- It slides a pinion along its shaft inside a small grease-filled gearbox: forward, neutral, reverse.
- Datum: the pinion shaft's axis.
- Pinion groove: 29 mm diameter at the bottom, 34 mm at the rim, 6.4 mm wide, turning at 1,440 rpm.
- Guide: a sliding hub, 27 mm outside and 63 mm long, on a rail parallel to the shaft and 42 mm from it. The fork must be fixed to the hub.
- Push rod: M6 end, parallel to the shaft, 36 mm from it and 114° round from the rail.
- Stroke 29 mm; up to 100 N from the rod.
- Room: the case wall is 45 mm from the shaft's axis and 27 mm from the rail's. The fork also slides past the reverse wheel, 48 mm across its teeth, whose axis is 42 mm from the shaft's and a further 114° round from the rod, going on from the rail.
- 200 needed each year.

Everything the fork touches lies in one plane, so it can be a flat plate. I laser cut it from 6 mm S355, which leaves 0.2 mm of play each side in the groove.

The mouth is 29.3 mm wide with a round bottom, and opens away from the rail. It reaches 2.35 mm into the groove's shoulders on either side of the shaft, so the pinion is pushed evenly. The prong away from the rod is kept short, and passes the reverse wheel's teeth with 1 mm to spare.

A 27.2 mm hole takes the hub, which is welded in, with 4.4 mm of steel round it. The rod's eye has an 8 mm radius and ends 44 mm from the shaft, just inside the wall.

Rod and rail are 65.5 mm apart, so 100 N tries to tilt the fork with 6.55 N m. The 63 mm hub takes that with about 104 N at each end, little enough for it to slide without jamming.

The part in CadQuery (millimetres):

```python
"""Shift fork."""

import math
import cadquery as cq


def polar(r, a):
    return cq.Vector(r * math.cos(math.radians(a)), r * math.sin(math.radians(a)))


def bearing_of(v):
    return math.degrees(math.atan2(v.y, v.x))


MODULE = 2
PINION_Z = 17
SLIDER_Z = 20
LAY_Z = 42
REVERSE_Z = 22
SLIDER_FACE = 12
IDLER_REACH, LAY_REACH = MODULE * (SLIDER_Z + REVERSE_Z) / 2, MODULE * (SLIDER_Z + LAY_Z) / 2
IDLER_A = 180 - math.degrees(math.acos((IDLER_REACH ** 2 + LAY_REACH ** 2 - (MODULE * (PINION_Z + LAY_Z) / 2) ** 2) / (2 * IDLER_REACH * LAY_REACH)))
SHIFT_ROD = 36


def tangents(circles):
    """For a line that runs anticlockwise round circles (centre, radius): the bearing at which it leaves each, and how far it has turned on it."""
    ways = [bearing_of(q - p) - math.degrees(math.acos((r - t) / (q - p).Length)) for (p, r), (q, t) in zip(circles, circles[1:] + circles[:1])]
    return ways, [(ways[k] - ways[k - 1]) % 360 for k in range(len(circles))]


def wrap(*circles):
    """The outline that runs anticlockwise round circles (centre, radius)."""
    ways, turns = tangents(circles)
    outline = cq.Workplane("XY")
    for k, (p, r) in enumerate(circles):
        start, middle, end = (p + polar(r, ways[k - 1] + turns[k] * f) for f in (0, 0.5, 1))
        outline = outline.lineTo(start.x, start.y) if k else outline.moveTo(start.x, start.y)
        outline = outline.threePointArc((middle.x, middle.y), (end.x, end.y))
    return outline.close()


SHIFT_GROOVE = (29, SLIDER_FACE + 3, SLIDER_FACE + 9.4)

rail = polar(IDLER_REACH, -IDLER_A)
groove_d = SHIFT_GROOVE[0] + 0.3

mouth = (
    cq.Workplane("XY")
    .center(-rail.x / 2, -rail.y / 2)
    .transformed(rotate=(0, 0, 180 - IDLER_A))
    .slot2D(IDLER_REACH + groove_d, groove_d)
    .extrude(10, both=True)
)

result = (
    wrap(
        (rail, 18),
        (cq.Vector(SHIFT_ROD, 0), 8),
        (polar(2, 180 - IDLER_A) + polar(18, 270 - IDLER_A), 4.2),
    )
    .extrude(3, both=True)
    .cut(mouth)
    .faces(">Z")
    .workplane(origin=(0, 0, 0))
    .pushPoints([(rail.x, rail.y)])
    .hole(27.2)
    .faces(">Z")
    .workplane(origin=(0, 0, 0))
    .pushPoints([(SHIFT_ROD, 0)])
    .hole(6)
)
```
